The wrist hinges in the end of a rover's forearm and carries a turning sensor turret. One a year. The origin is the hinge axis; x points away from the elbow, z up, y along the hinge.

- The forearm's cheeks are 48 mm apart inside. The hinge pin is 7.95 mm. Travel is −20° to 90°.
- A 40-tooth gear, 42 mm across and 6 wide, turns with the wrist about the hinge, between y 11.7 and 17.7. Four 4.8 mm pins drive it, at (±4, 12) and (±12, 4) in x and z.
- The turret's axis is at x 34. Its motor, 24 by 32 mm and 72 long, has its top at z 22 and mounting holes at (26, 14) and (42, −10).
- A kit turntable lies on z 39. Its lugs are pinned 16 mm either side of the axis.
- The turret's peg circles at 32 mm radius and needs a stop at x 2.

A 4.8 mm cross axle on the turret's axis joins the motor to the turret, and goes in with the turret. The sensor's lead, with a 9 by 10 mm plug, passes down beside it. The gear can deliver 1.9 N m.

Hinge, motor and turntable lie close together and in different directions, so one sintered PA12 piece holds them all. It is 47.4 mm wide, which leaves 0.3 mm to each forearm cheek.

Two lugs, 6 mm thick, reach back to the hinge. The space between them is cleared to 43 mm diameter for the gear, which lies against one lug and is pinned to it. At 1.9 N m the four pins, 12.6 mm from the axis, take 1.9/(4 × 0.0126) = 38 N each.

The motor slides up into a pocket from below, and pins hold it from both sides. Above it, an opening 11 mm high and 20 mm wide lets the sensor's plug out. The plug goes through before the axle, which leaves only 10 − 2.4 = 7.6 mm beside it in the 20 mm bore.

The top face has pockets for the turntable's lugs. From it a 4 mm thick tongue reaches back over the hinge and carries a 4 mm peg at x 2, which the turret is zeroed against.

Side windows save weight and let powder out. Hinge bores and pin seats are reamed.

The model, in CadQuery:

```python
"""Wrist."""

import cadquery as cq

U = 8  # hole pitch, and a beam's section
HOLE = 4.8  # pin hole; also across a cross axle
RIM, RIM_DEPTH = 6.2, 0.8  # counterbore of a pin hole
LEAD_IN = 0.4  # at bores, seats and forks
WINDOW_W = 3 * U
WINDOW_R = 1.6
SKIN = 4
GAP = 0.2  # play a side between printed faces
GEAR_PINS = [(a * u, b * v) for u, v in ((4, 12), (12, 4)) for a in (1, -1) for b in (1, -1)]
PLUG_WAY = 11  # the least height of a lead's way: its plugs are 9 x 10
TABLE_H = 8
TABLE_BORE = 22
TABLE_LUG = 16
LUG_T = 6
LUG_R = 16.5
HINGE_D = 8
WRIST_W = 47.4
WRIST_TOP = 39
TURRET_X = 34
TURRET_MOTOR_Z, TURRET_MOTOR_PINS = 22, [(-8, -8), (8, -32)]
TURRET_ZERO_REACH, TURRET_ZERO_D = 32, 4  # two pegs meet 3 degrees past either end of the turret's range


def side(y):
    """A workplane on the -y side, y out from the middle; negative extrusions go inwards."""
    return cq.Workplane("XZ", origin=(0, -y, 0))


def block(x0, x1, y0, y1, z0, z1):
    return cq.Workplane("XY").box(x1 - x0, y1 - y0, z1 - z0, centered=False).translate((x0, y0, z0))


def both(features):
    """These features, and their mirror images across the middle."""
    return features.mirror("XZ", union=True)


def holes(face, depth, points):
    """Pin holes in both sides, counterbored at the face."""
    return both(
        side(face)
        .pushPoints(points).circle(HOLE / 2).extrude(-depth)
        .pushPoints(points).circle(RIM / 2).extrude(-RIM_DEPTH)
    )


def side_windows(face, depth, middle, w, h):
    return both(side(face).center(*middle).rect(w, h).extrude(-depth).edges("|Y").fillet(WINDOW_R))


def end_window(start, end, z, w, h):
    return cq.Workplane("YZ", origin=(start, 0, z)).rect(w, h).extrude(end - start).edges("|X").fillet(WINDOW_R)


def lugs(half, far):
    """A fork round the origin, out to the link at x = far, bored for the hinge."""
    web = side(half).polyline([(0, -16), (far, -LUG_R), (far, LUG_R), (0, 16)]).close().extrude(-LUG_T)
    return both(
        side(half).circle(LUG_R).extrude(-LUG_T)
        .faces("|Y").edges().chamfer(LEAD_IN)
        .union(web)
        .pushPoints([(0, 0)]).hole(HINGE_D)
        .edges(cq.selectors.RadiusNthSelector(0)).chamfer(LEAD_IN)
    )


def make_wrist():
    """The origin is the wrist's hinge; the turret's motor hangs in it."""
    half, near, far, peg = WRIST_W / 2, TURRET_X - 20, TURRET_X + 20, (TURRET_X - TURRET_ZERO_REACH, 0)
    mounts = [(TURRET_X + x, TURRET_MOTOR_Z + z) for x, z in TURRET_MOTOR_PINS]
    table_pins = [(TURRET_X + x, WRIST_TOP - U / 2) for x in (-U, U)]
    beam_w = U - 2 * GAP

    # body, with a beam up each side of its far end
    wrist = (
        block(near, far, -half, half, -18, WRIST_TOP)
        .union(block(near + 4, far - 4, -20, 20, -34, -18))
        .union(both(side(20).center(far + 3, 10).slot2D(40 + beam_w, beam_w, 90).extrude(-8)))
        .cut(side(LUG_T - half).circle(43 / 2).extrude(2 * (half - LUG_T)))
    )

    # hinge fork, and the turret's zero peg on its arm
    arm = (
        cq.Workplane("XY", origin=(0, 0, WRIST_TOP - SKIN))
        .center((peg[0] + near) / 2, 0)
        .slot2D(near - peg[0] + 7, 7)
        .extrude(SKIN)
    )
    zero_peg = cq.Workplane("XY", origin=(*peg, WRIST_TOP)).circle(TURRET_ZERO_D / 2).extrude(TABLE_H - 1)
    wrist = wrist.union(lugs(half, near + 1)).union(arm).union(zero_peg)

    # the turret's motor, its turntable's lugs and cable way
    table_lugs = block(
        TURRET_X - 12 - GAP, TURRET_X + 12 + GAP,
        TABLE_LUG - 4 - GAP, TABLE_LUG + 4 + GAP,
        WRIST_TOP - U - GAP, WRIST_TOP,
    )
    wrist = (
        wrist
        .cut(block(TURRET_X - 14, TURRET_X + 12.2, -16.2, 16.2, -34, TURRET_MOTOR_Z))
        .cut(both(table_lugs))
        .cut(cq.Workplane("XY", origin=(TURRET_X, 0, 0)).circle((TABLE_BORE - 2) / 2).extrude(WRIST_TOP))
    )

    # pin holes and windows
    edge_pins = [(far - 4, z) for z in (-14, 2, 18, 34)] + [(near + 4, z) for z in (26, 34)]
    beam_pins = [(far + 3, z) for z in range(-10, 31, U)]
    return (
        wrist
        .cut(side(-half).pushPoints(GEAR_PINS).circle(HOLE / 2).extrude(2 * half))
        .cut(holes(half, half - 16, table_pins + mounts))
        .cut(side_windows(half, half - 16, (TURRET_X, 2), WINDOW_W - 4, 14))
        .cut(side_windows(20, 4, (TURRET_X, -24), 16, U))
        .cut(holes(half, 6, edge_pins))
        .cut(side(-20).pushPoints(beam_pins).circle(HOLE / 2).extrude(40))
        .cut(end_window(near, far, TURRET_MOTOR_Z + PLUG_WAY / 2, 20, PLUG_WAY))  # the sensor's lead leaves here
        .cut(end_window(TURRET_X, far, 2, 20, 28))
    )


result = make_wrist()
```
